Make the moving face of a small dry brake in a child's prosthetic elbow. Disc springs press it with 510 N against a phenolic friction washer, 16 mm outside and 10.4 inside, that stands still. Their inner edge, 8.2 mm across, bears on your back.

You turn with the axle, which is 7.96 mm round with two flats 6.6 apart, and you must slide along it as the brake wears. Your share of the torque is 1 N m, in both directions. Any slack in the key is felt by the child as a loose elbow.

The pocket round you is 16.4 mm in diameter, and up to 2 mm of length can be made free for you between springs and friction washer. Sweat gets in; oil must not. 800 a year.

The key decides this part. Each flat of the axle is only 4.5 mm wide, and 1 N m loads one half of each. At 1.5 mm thickness the peak pressure is about 1000 / (2 × ½ × 2.2 × 1.5 × 1.5) = 200 MPa. Hard-rolled 301 stainless takes that without bruising, and it needs no plating that could rub off on the friction face.

The same thickness spreads the springs' load. They press near the bore, while the friction washer supports the part further out.

The hole copies the axle's section with only 0.02 mm of play across the flats: enough to slide, too little for the child to feel much. A laser doesn't hold that, so the blank is cut with a smaller hole, which is then broached.

The outside is 16 mm, to cover the whole friction washer and still turn freely in the pocket.

CAD program (CadQuery, mm):

```python
"""Pressure washer."""

import cadquery as cq

AXLE_D = 8
AXLE_FLATS, KEY_PLAY = 6.6, 0.02  # across the axle's flats, and the play that the broached hole has there
WASHER_D = 16
PRESSURE_T = 1.5


def double_d(play, length):
    """A length of the axle's near end; the flats lie along X."""
    flats = cq.Workplane("XY").rect(2 * AXLE_D, AXLE_FLATS + play).extrude(length)
    return cq.Workplane("XY").circle((AXLE_D + play) / 2).extrude(length).intersect(flats)


play = KEY_PLAY

washer = (
    cq.Workplane("XY")
    .circle(WASHER_D / 2)
    .extrude(PRESSURE_T)
    .cut(double_d(play, PRESSURE_T))
)

result = washer
```
